- Leads light from a circuit board to the face of a drive tray: a ring of four separate activity lights round one status light.
- Datum: the ring's centre on the board's front face; heights run forward, in mm.
- LEDs: four at radius 6.1, 90° apart, each within 4 x 3 x 1; the status light sits at the centre.
- A fixed panel lies at heights 7.2 to 8.7. Its hole is 15.1 across, with one slot 2.2 wide, out to radius 8.5, in line with an LED.
- A moving handle passes round the guide with a 15.5 window; its face is at height 16.2.
- The guide is put in from behind, before the board.
- UL 94 V-0.
- 200,000 a year.

The four activity lights must not run into each other, so most of the guide's length is split. Four legs, each over its own LED, are parted by air gaps 1.5 to 2 mm wide and join only in a 2 mm disc at the front. A separate post, 3 mm across at its foot, leads the status light up the middle.

It is moulded in smoked polycarbonate, V-0, and the tint hides the unlit LEDs. Blades on the core form the gaps, and the hollow between post and legs avoids a thick lump.

The body is 14.9 mm across and 16 mm high, so it clears the handle's window and ends 0.2 mm behind its face. A flange 1.3 mm thick bears on the panel's rear at 7.2 mm, and the board behind the legs traps the guide without screws. A key in the panel's slot sets the angle. Pockets 1.2 mm deep in the feet clear the LEDs, and shallow recesses in the face mark the four segments.

The model, in CadQuery:

```python
"""Light guide. Stands on the board: four legs each lead one LED's light to its segment of the ring, and the post leads the status light."""

import cadquery as cq

FRONT = -22
WEB_REAR = -13
BOARD_Y = -5.8
GUIDE_R = 7.45
GUIDE_BORE = 4.8
GUIDE_FLANGE = 8.4
LED_R = 6.1
GUIDE_GAP, GUIDE_TOP, GUIDE_DISC = 2, BOARD_Y - FRONT - 0.2, 2


def guide_gaps():
    """Air gaps that keep the ring's four lights apart"""
    return (
        cq.Workplane("XY")
        .polarArray(GUIDE_R - 1, 45, 360, 4)
        .rect(6, GUIDE_GAP)
        .extrude(GUIDE_TOP - GUIDE_DISC, taper=1)
    )


top, under, seat = GUIDE_TOP, GUIDE_TOP - GUIDE_DISC, BOARD_Y - WEB_REAR
guide = (
    cq.Workplane("XZ")
    .polyline([(0, 1.2), (1.5, 1.2), (1.7, under), (GUIDE_BORE - 0.2, under), (GUIDE_BORE, 0), (GUIDE_R - 0.1, 0),
               (GUIDE_R, seat - 1.3), (GUIDE_FLANGE, seat - 1.3), (GUIDE_FLANGE, seat), (GUIDE_R, seat),
               (GUIDE_R - 0.15, top), (0, top)])
    .close()
    .revolve(360, (0, 0), (0, 1))
    .edges(">Z")
    .fillet(0.4)
    .cut(guide_gaps())
)

key = cq.Workplane("XY", origin=(0, GUIDE_FLANGE - 1, seat)).rect(2, 1.6).extrude(1.3)
guide = guide.union(key)

# room for the LEDs
led_room = cq.Workplane("XY").polarArray(LED_R, 0, 360, 4).rect(4.4, 3.4).extrude(1.2, both=True)
guide = guide.cut(led_room)

# four ring segments
segments = (
    cq.Sketch()
    .circle(6.1)
    .circle(4.6, mode="s")
    .rect(2 * GUIDE_R, 1, angle=45, mode="s")
    .rect(2 * GUIDE_R, 1, angle=135, mode="s")
)
guide = guide.cut(cq.Workplane("XY", origin=(0, 0, top)).placeSketch(segments).extrude(-0.25))

result = guide
```
